This part encloses the heater and wiring under a popcorn kettle's pot, and carries the brackets by which the kettle hangs and is tipped. Heights count from the pot's underside, places from its axis. Four M6 spacers end 35.6 mm down, at 86 mm radius on the diagonals. A clamp ring 190 mm across sits 10 mm down. A seal sits on the part's upper edge, 52.4 mm up, and fits an inside diameter of 246 mm. An M16 cable gland enters radially 0.6 mm down, at 148 degrees, and an M5 earth screw stands at (−91, −22). Brackets with 3 mm backing plates pass on a 150 N pull at the handle. The outside gets hot, and greasy, and is wiped daily. Yearly: 1,200.

The shape is a round, open cup with a straight wall, which suits spinning: one former is enough, and 1,200 a year wouldn't soon repay a drawing die. I take 304 stainless, as it stands heat and wiping and the brackets can be welded to it. The backing plates spread the handle's load, so 1 mm is enough and the cup weighs only about 0.9 kg.

It is 248 mm across and 89 mm high, which puts the floor on the spacers' ends and the edge under the seal. The corner has an outside radius of 25 mm. That spins easily, wipes clean, and leaves the floor flat out to 99 mm radius, so the four screws at 86 mm sit on flat metal near the stiff corner. There they pull the edge up evenly against the seal.

The holes are drilled after spinning: four of 6.6 mm, one of 5.5 for the earth screw, and one of 16.5 in the wall for the gland.

The model, in FreeCAD:

```python
"""Shell, about the pot's axis. Its floor's underside lies on z = 0, 36.6 mm below the pot's underside.
SHELL_Z and LEAD_Z are heights in the whole machine; only their difference counts here."""

import FreeCAD as App
import Part
from FreeCAD import Vector
from math import cos, radians, sin

CLEAR5 = 5.5
CLEAR6 = 6.6
SHELL_Z = 417
SHELL_R, SHELL_H, SHELL_CORNER, SHELL_T = 124, 89, 25, 1
CLAMP_STUD_R = 86
KETTLE_EARTH = (-91, -22)
LEAD_Z = 453
LEAD_ANGLE = 148
GLAND_HOLE = 16.5
SIDES = (-1, 1)
CORNERS = [(sx, sy) for sy in SIDES for sx in SIDES]

CLAMP_STUDS = [(sx * CLAMP_STUD_R * cos(radians(45)), sy * CLAMP_STUD_R * sin(radians(45))) for sx, sy in CORNERS]
LEAD_WAY = Vector(cos(radians(LEAD_ANGLE)), sin(radians(LEAD_ANGLE)), 0)
LEAD_ENTRY = LEAD_WAY * SHELL_R + Vector(0, 0, LEAD_Z - SHELL_Z)


def drum(radius, bottom, corner):
    """Upright cylinder from bottom to SHELL_H, its lower edge rounded."""
    body = Part.makeCylinder(radius, SHELL_H - bottom, Vector(0, 0, bottom))
    lower = [e for e in body.Edges if e.CenterOfMass.z < bottom + 0.001]
    return body.makeFillet(corner, lower)


shell = drum(SHELL_R, 0, SHELL_CORNER).cut(drum(SHELL_R - SHELL_T, SHELL_T, SHELL_CORNER - SHELL_T))
for x, y in CLAMP_STUDS:
    shell = shell.cut(Part.makeCylinder(CLEAR6 / 2, 4, Vector(x, y, -2)))
shell = shell.cut(Part.makeCylinder(CLEAR5 / 2, 4, Vector(*KETTLE_EARTH, -2)))
shell = shell.cut(Part.makeCylinder(GLAND_HOLE / 2, 6, LEAD_ENTRY - LEAD_WAY * 3, LEAD_WAY))

result = shell
Part.show(result)
```
